- The flat foot of a boat's removable deckhouse, one piece for each side of the centreline. It joins the walls to the deck and presses the seal.
- The 3 mm aluminium walls stand on it along this line in plan, from the centreline at the stern wall (x forward, y outboard): (0, 0), (−75, 528), (1545, 481), (1545, 0) mm.
- The deck under it falls 12° outboard and 3° aft. Sizes in plan are seen from straight above; screw pitches run along the deck.
- M6 screws run 19 mm outside the walls: three at 150 mm astern, eleven at 150 mm along the side, four at 120 mm in front. A removable cover, from the deckhouse to the hood ahead of it, lies over the front four.
- They pull it onto a fixed 4 mm strip that lies 6 to 32 mm outside the walls.
- A 6 mm sponge, from 14 mm inside the walls to 4 mm outside, is squeezed to 4 mm and pushes back with about 0.05 MPa.
- Astern, the distances of screws, strip and sponge from the wall hold at the centreline and shrink evenly toward the corner, where they are a seventh less.
- People reach through the opening for service. Salt spray.
- 40 a year.

The rim has to stay flat between screws, or the sponge leaks halfway between them.

It is laser-cut from 4 mm 5052-H32 and welded to the walls. Along the side it is 46 mm wide in plan: from the inner edge of the sponge to the outer edge of the strip it bears on. Astern it narrows from 46 mm at the centreline to 40 mm at the corner, and sponge and strip narrow with it. Anything narrower would leave part of one of them uncovered. Along the front it is 64 mm wide.

The 18 mm sponge pushes with 0.9 N per mm of length. Over a 150 mm pitch that bends the rim alone by about 0.07 mm, against 2 mm of squeeze. The widest gap is 265 mm, across the centreline astern, between the first screws of the two pieces. There the rim alone would bend by at least 0.07 × (265/150)⁴ = 0.7 mm. But the pieces are welded together at the centreline and the stern wall is welded on across them: with only 30 mm of its height counted, the section has 24 000 mm⁴ against the strip's 245. The gap then bends by less than 0.05 mm, so 4 mm is stiff enough.

The eighteen 6.6 mm holes lie outside the walls, where a driver reaches them from the deck; the four in front only once the cover over them is off. The inside stays an open frame for access.

The laser leaves the edges of the opening square, and they would cut the hands and arms that reach through. So both, above and below, are rounded to 1 mm before the rim is welded to the walls. Astern and along the side the sponge ends flush with the lower edge. The rounding opens its 4 mm gap to 5 mm at most, and the sponge is 6 mm high when free, so it still touches the rim over its whole width.

The plate is flat and its holes are square to it, so one pattern turned over makes the other side.

CAD program (CadQuery, mm):

```python
"""House rim, port side, drawn in its place on the boat: x forward from the transom, y to port, z up.

The brief's (0, 0) lies at x = 201, z = 676 on the rim's top. The plate slopes with the deck, 12 degrees down outboard and 3 degrees down aft.
Screws are set out in plan on the deck's underside and stand square to the deck, so along the side they pass the rim some 2 mm farther out.
"""

import math
import cadquery as cq


def sin(degrees):
    return math.sin(math.radians(degrees))


def cos(degrees):
    return math.cos(math.radians(degrees))


X = cq.Vector(1, 0, 0)
CLEAR = {4: 4.5, 5: 5.5, 6: 6.6, 8: 9, 10: 11}
HULL_T = 4
CREST_X = 1790
CREST_Z = 749
CAMBER = 12
SHEER_AFT = 3
RAKE = 33
RIM_T = 4
RIM_OUT = 32
RIM_IN = 14
EDGE_R = 1  # on both edges of the opening, for the arms that reach through
LAND_T = 4
SCREW_OUT = 19
SCREW_PITCH = 150
CROSS_PITCH = 120
SIDE_SCREWS, STERN_SCREWS, CROSS_SCREWS = 11, 3, 4
STEP_HALF = 122
STEP_Z = 1392
LEAN = 26
NOTCH_X = 500
NOTCH_Z = 1136
HOUSE_END = 1746
SHEER = cq.Plane((CREST_X, 0, CREST_Z), X, (0, -cos(CAMBER), sin(CAMBER)))
AFT_DECK = cq.Plane(
    SHEER.origin,
    X * cos(SHEER_AFT) + SHEER.yDir * sin(SHEER_AFT),
    SHEER.yDir * cos(SHEER_AFT) - X * sin(SHEER_AFT),
)
WALL = cq.Plane((0, STEP_HALF, STEP_Z), (-1, 0, 0), (0, cos(LEAN), sin(LEAN)))
STERN = cq.Plane((NOTCH_X, 0, NOTCH_Z), (0, -1, 0), (-cos(RAKE), 0, sin(RAKE)))
SEAT = HULL_T + LAND_T + RIM_T


def raised(plane, height):
    """The plane moved along its normal."""
    return cq.Plane(plane.origin + plane.zDir * height, plane.xDir, plane.zDir)


def on(plane, x, y):
    """The point of a plane that has the two coordinates given."""
    known = cq.Vector(x, y, 0)
    return known + cq.Vector(0, 0, (plane.origin - known).dot(plane.zDir) / plane.zDir.z)


def meet(a, b, c):
    """The point that three planes share."""
    ab, bc, ca = a.zDir.cross(b.zDir), b.zDir.cross(c.zDir), c.zDir.cross(a.zDir)
    total = bc * a.origin.dot(a.zDir) + ca * b.origin.dot(b.zDir) + ab * c.origin.dot(c.zDir)
    return total * (1 / a.zDir.dot(bc))


def house_foot():
    """Where the deckhouse's port walls stand on their rim, in plan."""
    seat = raised(AFT_DECK, SEAT)
    middle = cq.Plane((0, 0, 0), (1, 0, 0), (0, -1, 0))
    end = cq.Plane((HOUSE_END, 0, 0), (0, 1, 0), (1, 0, 0))
    corners = [meet(seat, a, b) for a, b in ((STERN, middle), (STERN, WALL), (WALL, end))]
    return [(c.x, c.y) for c in corners]


def house_margin(out, end):
    (x0, _), (x1, y1), (x2, y2) = house_foot()
    return [(x0 - out, 0), (x1 - out, y1 + out), (x2 + end, y2 + out), (x2 + end, 0)]


def row_screws(deck, ends, count, pitch):
    """The holes of a row of rim screws, from the deck's underside up."""
    a, b = [on(deck, x, y) for x, y in ends]
    return (
        cq.Workplane(cq.Plane((a + b) * 0.5, b - a, deck.zDir))
        .rarray(pitch, 1, count, 1)
        .circle(CLEAR[6] / 2)
        .extrude(15)
    )


HOUSE_OPENING = house_margin(-RIM_IN, -RIM_OUT)
ROWS = {
    "stern": (house_margin(SCREW_OUT, 0)[:2], STERN_SCREWS, SCREW_PITCH),
    "side": (house_margin(SCREW_OUT, 0)[1:3], SIDE_SCREWS, SCREW_PITCH),
    "front": (house_margin(SCREW_OUT, SCREW_OUT)[2:], CROSS_SCREWS, CROSS_PITCH),
}

# The port half of a frame between two margins
underside = raised(AFT_DECK, HULL_T + LAND_T)
plan = house_margin(RIM_OUT, RIM_OUT) + HOUSE_OPENING[::-1]
points = [underside.toLocalCoords(on(underside, x, y)).toTuple()[:2] for x, y in plan]
rim = cq.Workplane(underside).polyline(points).close().extrude(RIM_T)

for ends, count, pitch in ROWS.values():
    rim = rim.cut(row_screws(AFT_DECK, ends, count, pitch))

# The middles of the opening's edges, on the rim's underside and on its top
corners = [on(underside, x, y) for x, y in HOUSE_OPENING]
middles = [
    (a + b) * 0.5 + underside.zDir * height
    for a, b in zip(corners, corners[1:])
    for height in (0, RIM_T)
]

result = (
    rim.edges()
    .filter(lambda e: any((e.Center() - m).Length < 0.1 for m in middles))
    .fillet(EDGE_R)
)
```
